- Locks the right-hand insertion lever of a server tray when shut; a thumb frees it.
- Datum: the catch's pivot on the lever, a 4 mm shoulder 3.2 mm long on the lever's outer face. Forward is toward the user.
- Lever: 3 mm plate. A 2.4 mm wide tongue on it, 17 mm forward, ends 6 mm above the pivot and guides a 5 mm coil spring. The spring pushes up and is 12 mm long when fitted, from 1 mm above the pivot. The lever's edge is level 6 mm above the pivot, from 10 mm back to 5 mm forward, and stops the catch when shut.
- Keeper: 3 mm plate on the tray wall, 0.4 mm nearer the wall than the lever. Its locking face is 19 mm back and 14 mm up. Along its slope the face reaches 1.2 mm above that point and 2 mm below it; it is square to a line forward and down at 36°. The lever opens forward and down at 35° there.
- Load: 100 N on the lever's grip gives 95 N at the keeper.
- Swing: about 10°; thumb force under 30 N.
- Room: 5 mm outside the lever's face.
- 3,000 a year.

The hook has to work in the lever's plane to meet the keeper, while the pivot sits on the lever's outer face. So the catch has two layers: a 3 mm rocker above the lever's edge, and a 3 mm cheek beside it with a 4.2 mm pivot hole. Cast in zinc, the two part on the plane between them, with no slides, and the piece is painted so that the thumb finds it.

The pull at the keeper runs along a line through the pivot, so 95 N on the lever does not turn the catch open. The hook overlaps the keeper by 2.4 mm. A 10° swing at 23.6 mm radius lifts it 4.1 mm, enough to clear. Bearing is 95 / (2.4 x 2.5) = 16 MPa.

A peg 2.4 mm wide locates the spring's upper end. It hangs 3.15 mm above the lever's tongue and lands on it at 10°, so the same peg is the end stop and the spring is never crushed.

The part in FreeCAD (millimetres):

```python
"""Right catch. The rocker lies over the lever, below z = 0; the cheek beside it carries the pivot.

x is forward, y up and z away from the wall. The pivot is at CATCH, not at the origin; z = 0 is 0.1 mm outside the lever's face.
"""

import math

import FreeCAD as App
import Part
from FreeCAD import Vector

CATCH = (7, 249)
HOOK = (-12, 263)
HOOK_ANGLE = -36
CATCH_SPRING, CATCH_SPRING_L = (24, 250), 12


def hook(*points):
    """Places in the frame of the catch's hook, whose first axis is square to the keeper's locking face."""
    c, s = math.cos(math.radians(HOOK_ANGLE)), math.sin(math.radians(HOOK_ANGLE))
    return [(HOOK[0] + c * u - s * v, HOOK[1] + s * u + c * v) for u, v in points]


def plate(points, height):
    """A flat plate with the given outline, from z = 0 to height."""
    outline = [Vector(px, py, 0) for px, py in points]
    return Part.Face(Part.makePolygon(outline + outline[:1])).extrude(Vector(0, 0, height))


CATCH_T = 3

y, seat = CATCH_SPRING[0], CATCH_SPRING[1] + CATCH_SPRING_L
back = [(31, seat), (31, 267), (28, 268), (18, 265.5), (9, 265), (0, 266), *hook((-4, 5.5), (-5.5, 2.6))]

rocker = plate(
    [*back, *hook((-1, -1.2), (-0.03, -1.2), (-0.03, 1.8), (6, 1.8)), (-2.5, 255), (1, 255), (4, 259), (16, seat),
     (y - 1.2, seat), (y - 1.2, 258.15), (y + 1.2, 258.15), (y + 1.2, seat)],
    -CATCH_T,
)
cheek = plate([*back, *hook((6, 1.8)), (2, 245), (8, 243), (14, 246), (19, seat)], CATCH_T)
cheek = cheek.cut(Part.makeCylinder(2.1, CATCH_T + 2, Vector(*CATCH, -1)))
catch = rocker.fuse(cheek).removeSplitter()

result = catch
Part.show(result)
```
